A welding robot's wrist bends about a crosswise axis and turns the tool about a second axis, square to it. This housing joins both drives. 500 a year; grease inside, spatter outside.

Datum: where the axes cross; tool downward, seen from the front (mm).
- Bend reducer, on the left: ring pilot 80, eight M3 on 73, seat 55 left. Peak 43 N m.
- Tool reducer, below: the same pilot and screws, seat 72 down. An 84 × 7 seal lies below it, its outer face 108 down.
- The tool's drive shaft comes in along the bend axis and ends in a 16 × 5 bearing, 45 left.
- Spur gears, 26 across, pass the drive to a parallel shaft 24 lower. It comes as a built unit: a 28.5 cartridge, ending 24 left, with a 26.8 mitre gear ahead of it.
- That gear meets another on the tool's axis. Their mesh is set with shims.

Two reducers at right angles and three shafts have to keep their places in one small body, so I make it in one piece. A356 keeps the arm's far end light, and sand casting suits 500 a year.

The lower part is 94 mm across, which leaves 5 mm of wall round the 84 mm seal bore. The screws aren't the limit: 43 N m over eight M3 at 36.5 mm radius is 147 N each.

The second shaft's passage steps down from 28.5 to 27.2 mm. The mitre gear passes with 0.2 mm to spare all round, and the cartridge stops on the step, so the built unit slides in from the left.

The mitre room is 36 mm wide and open at the top, which gives access to the gears for setting the mesh; a cap closes it. A drilled passage joins the two gear rooms, so one filling of grease reaches both.

CAD program (CadQuery, mm):

```python
"""Wrist housing."""

import math
import cadquery as cq

PITCH = {3: 0.5, 4: 0.7, 5: 0.8, 6: 1, 8: 1.25, 10: 1.5, 16: 2}
STOCK = 3
DRAFT = 2
DRILL_POINT = 118


def polar(radius, angle):
    return radius * math.cos(math.radians(angle)), radius * math.sin(math.radians(angle))


def ring(count, circle, first=0):
    return [polar(circle / 2, first + 360 * k / count) for k in range(count)]


WRIST_RING = 80
WRIST_RING_SCREWS = ring(8, 73, 22.5)
WRIST_CENTRES = 24
BALL_OUTSIDE = 16
BALL_WIDTH = 5
BALL_SEAT = BALL_OUTSIDE + 0.005
BALL_FLOAT = 0.3


def outline(points):
    """A closed outline through (a, b), or (a, b, corner radius)."""
    sketch = cq.Sketch().polygon([p[:2] for p in [*points, points[0]]])
    for a, b, corner in (p for p in points if len(p) == 3):
        sketch = sketch.reset().vertices(cq.selectors.NearestToPointSelector((a, b, 0))).fillet(corner)
    return sketch.reset()


def drafted(half, x0, x1, z0, z1, radius, edge=0):
    """A block with round corners that narrows both ways from y = 0 by its draft, with its far edges rounded."""
    narrow = half * math.tan(math.radians(DRAFT))
    width, height = x1 - x0, z1 - z0
    middle = cq.Sketch().rect(width, height).vertices().fillet(radius).reset()
    end = cq.Sketch().rect(width - 2 * narrow, height - 2 * narrow).vertices().fillet(radius - narrow).reset()
    plane = cq.Workplane("XZ", origin=((x0 + x1) / 2, 0, (z0 + z1) / 2))
    front, back = [
        plane.placeSketch(middle, end.moved(cq.Location(cq.Vector(0, 0, level)))).loft(ruled=True)
        for level in (half, -half)
    ]
    block = front.union(back)
    if edge:
        block = block.faces("<Y or >Y").edges().fillet(edge)
    return block


def boss(start, end, at, radius, edge=0, angle=DRAFT):
    """A round boss toward -Y that narrows from start to end by its draft, with its far edge rounded."""
    length = start - end
    solid = (
        cq.Workplane("XZ", origin=(at[0], start, at[1]))
        .circle(radius)
        .workplane(offset=length)
        .circle(radius - length * math.tan(math.radians(angle)))
        .loft(ruled=True)
    )
    if edge:
        solid = solid.faces("<Y").edges().fillet(edge)
    return solid


def blend(body, tool, radius):
    """Adds to the casting, with a fillet where the two meet."""
    before = cq.Compound.makeCompound(body.edges().vals() + tool.edges().vals())
    return (
        body.union(tool)
        .edges()
        .filter(lambda e: before.distance(cq.Vertex.makeVertex(*e.positionAt(0.5).toTuple())) > 1e-3)
        .fillet(radius)
    )


# The workplanes of the machined faces point into the part.
def sunk(face, half, points):
    """Solids of revolution from their half section (radius, depth), sunk from a face."""
    tool = cq.Workplane("XZ").polyline(half).close().revolve(360, (0, 0, 0), (0, 1, 0)).val()
    return face.pushPoints(points).eachpoint(lambda loc: tool.moved(loc), True)


def seat(face, d, depth, at=(0, 0), lead=0.5):
    """A round seat, bore or recess, sunk from a face."""
    mouth = [(d / 2 + lead, 0), (d / 2, lead)] if lead else [(d / 2, 0)]
    return sunk(face, [(0, 0), *mouth, (d / 2, depth), (0, depth)], [at])


def drilled(face, points, d, depth):
    tip = depth + d / 2 / math.tan(math.radians(DRILL_POINT / 2))
    return sunk(face, [(0, 0), (d / 2, 0), (d / 2, depth), (0, tip)], points)


def tapped(face, points, thread, depth, through=False, fine=0):
    """Tapped holes; fine is the pitch, where it isn't the coarse one."""
    half = [(0, 0), (thread / 2, 0), (thread / 2, depth)]
    if through:
        half.append((0, depth))
    else:
        pitch = fine or PITCH[thread]
        drill = math.ceil(round(10 * (thread - pitch), 3)) / 10
        drill_depth = depth + 3 * pitch
        tip = drill_depth + drill / 2 / math.tan(math.radians(DRILL_POINT / 2))
        half += [(drill / 2, depth), (drill / 2, drill_depth), (0, tip)]
    return sunk(face, half, points)


def slot(face, ends, width, depth):
    (a0, b0), (a1, b1) = ends
    return (
        face.workplane(offset=-(STOCK + 1))
        .center((a0 + a1) / 2, (b0 + b1) / 2)
        .slot2D(math.dist(*ends) + width, width, math.degrees(math.atan2(b1 - b0, a1 - a0)))
        .extrude(depth + STOCK + 1)
    )


def zero_notch(face, angle, inner, outer, width=6, depth=5):
    """One of the two notches that face each other across a joint. At the axis's zero a gauge key of their width drops into both"""
    return slot(face, [polar(radius, angle) for radius in (inner, outer)], width, depth)


NOSE_FACE = -62
NOSE_R = 50
BEND_RING_FACE = -55
WRIST_FACE, WRIST_DISC, WRIST_R = NOSE_FACE + 2, -33, 47
WRIST_TOP, WRIST_BOTTOM, WRIST_FRONT = -5, -108, -41
TWIST_RING_FACE = -72
MITRE_AT = (0, -WRIST_CENTRES)
WRIST_GEAR_FLOOR, CARTRIDGE_D, CARTRIDGE_LENGTH, MITRE_PASSAGE, MITRE_ROOM = -45, 28.5, 21, 27.2, 36  # the passage clears the mitre gear's tips, 26.8 across
WRIST_CAP_SCREWS, WRIST_PLUG_AT = ring(3, 48), (0, -30)
CAP_CORD, CAP_GLAND, BRIDGE_HALF, CARTRIDGE_SCREW_AT = 2, 1.5, 34, (-29, -WRIST_CENTRES)
SPUR_PLUG_SEAT, SPUR_PLUG_AT, GREASE_WAY = 46, (-47, 0), [(-12, -25), (-20, -28)]

# Skin of the casting
skin = (
    cq.Workplane("XZ")
    .placeSketch(outline([
        (0, WRIST_TOP + 3), (29, WRIST_TOP + 2), (36, -42, 20), (WRIST_R, -58, 8),
        (WRIST_R, WRIST_BOTTOM - 2), (0, WRIST_BOTTOM - 4),
    ]))
    .revolve(360, (0, 0, 0), (0, 1, 0))
)
nose = (
    cq.Workplane("XY")
    .placeSketch(outline([
        (WRIST_FACE - 5, 0), (WRIST_FACE - 5, NOSE_R), (WRIST_DISC - 1, NOSE_R, 5), (WRIST_DISC + 3, 0),
    ]))
    .revolve(360, (0, 0, 0), (1, 0, 0))
    .intersect(drafted(NOSE_R + 1, WRIST_FACE - 4, WRIST_DISC + 10, -60, 60, 2))
)
skin = skin.union(nose)
skin = skin.union(drafted(BRIDGE_HALF, WRIST_FACE + 2, -10, -76, WRIST_TOP - 1, 8, 6))  # bridge
skin = blend(skin, drafted(29, -72, -20, -103, -56, 9, 6), 2)  # side case
skin = skin.union(drafted(41, 12, 39, -74, -38, 6, 3))  # raised pad, and the round boss under it
skin = skin.union(boss(0, -45, (27, -88), 14, 3))
skin = blend(skin, boss(-20, WRIST_FRONT - 2, WRIST_PLUG_AT, 13, angle=5), 2)

# Room inside the casting
room = (
    cq.Workplane("XZ")
    .placeSketch(outline([
        (0, WRIST_BOTTOM - 6), (37, WRIST_BOTTOM - 6), (37, TWIST_RING_FACE - STOCK, 3),
        (15, TWIST_RING_FACE - STOCK), (15, WRIST_TOP + 5), (0, WRIST_TOP + 5),
    ]))
    .revolve(360, (0, 0, 0), (0, 1, 0))
)
housing = skin.cut(room)

# Wrist side
side = cq.Workplane("YZ", origin=(WRIST_FACE, 0, 0))
ring_face = cq.Workplane("YZ", origin=(BEND_RING_FACE, 0, 0))
gear_floor = cq.Workplane("YZ", origin=(WRIST_GEAR_FLOOR, 0, 0))
housing = (
    housing
    .cut(side.circle(54).extrude(-6))  # reducer face
    .cut(seat(side, WRIST_RING, BEND_RING_FACE - WRIST_FACE))  # reducer pilot
    .cut(side.workplane(offset=1.5).circle((WRIST_RING + 2.3) / 2).extrude(2))  # O-ring groove
    .cut(seat(ring_face, 29, WRIST_GEAR_FLOOR - BEND_RING_FACE, lead=0))  # gear room
    .cut(seat(ring_face, CARTRIDGE_D, WRIST_GEAR_FLOOR + CARTRIDGE_LENGTH - BEND_RING_FACE, MITRE_AT, lead=0.3))  # cartridge seat
    .cut(seat(gear_floor.workplane(offset=CARTRIDGE_LENGTH), MITRE_PASSAGE, 14, MITRE_AT, lead=0))  # mitre gear passage
    .cut(slot(ring_face, GREASE_WAY, 7, 6))  # grease way
    .cut(drilled(ring_face, GREASE_WAY[1:], 6, 52))  # grease passage
    .cut(zero_notch(side, 180, NOSE_R - 2, NOSE_R + 4, width=4, depth=3))
    .cut(seat(gear_floor, BALL_SEAT, BALL_WIDTH + BALL_FLOAT, lead=0.3))  # bearing seat
    .cut(seat(gear_floor.workplane(offset=BALL_WIDTH + BALL_FLOAT), 13, 1.5, lead=0))  # inner ring relief
    .cut(tapped(ring_face, WRIST_RING_SCREWS, 3, 9))  # reducer ring screws
)

# Under
under = cq.Workplane("XY", origin=(0, 0, WRIST_BOTTOM))
twist_face = cq.Workplane("XY", origin=(0, 0, TWIST_RING_FACE))
housing = (
    housing
    .cut(under.circle(WRIST_R + 2).extrude(-6))  # lower face
    .cut(seat(under, WRIST_RING + 4, TWIST_RING_FACE - 6 - WRIST_BOTTOM))  # seal seat and reducer room
    .cut(seat(twist_face.workplane(offset=-6), WRIST_RING, 6))  # reducer pilot
    .cut(seat(twist_face, MITRE_ROOM, WRIST_TOP + 4 - TWIST_RING_FACE, lead=0))  # mitre room
    .cut(zero_notch(under, 90, WRIST_R - 1, WRIST_R + 4, width=4, depth=2))
    .cut(tapped(twist_face, WRIST_RING_SCREWS, 3, 9))  # reducer ring screws
)

# Above
above = cq.Workplane(cq.Plane((0, 0, WRIST_TOP), (1, 0, 0), (0, 0, -1)))
housing = (
    housing
    .cut(above.circle(30).extrude(-5))  # cap seat
    .cut(seat(above, MITRE_ROOM + 2 * CAP_CORD, CAP_GLAND, lead=0))  # O-ring recess
    .cut(tapped(above, WRIST_CAP_SCREWS, 3, 7))  # cap screws
)

# Fore
fore = cq.Workplane("ZX", origin=(WRIST_PLUG_AT[0], WRIST_FRONT, WRIST_PLUG_AT[1]))
housing = (
    housing
    .cut(fore.circle(14).extrude(-(STOCK + 1)))  # plug seat
    .cut(tapped(fore, [(0, 0)], 10, 27, True, 1))  # grease plug
)

# Aft, with a sunk seat, the thread of a plug DIN 908 M10x1 and the passage behind it
bridge = cq.Workplane("XZ", origin=(0, BRIDGE_HALF, 0))
inlet = cq.Workplane("XZ", origin=(0, SPUR_PLUG_SEAT, 0))
housing = (
    housing
    .cut(tapped(bridge, [CARTRIDGE_SCREW_AT], 5, BRIDGE_HALF - CARTRIDGE_D / 2 + 1, True))  # cartridge set screw
    .cut(seat(inlet.workplane(offset=-6), 18, 6, SPUR_PLUG_AT, lead=0))
    .cut(tapped(inlet, [SPUR_PLUG_AT], 10, 10, fine=1))
    .cut(drilled(inlet, [SPUR_PLUG_AT], 6, 33))
)

result = housing
```
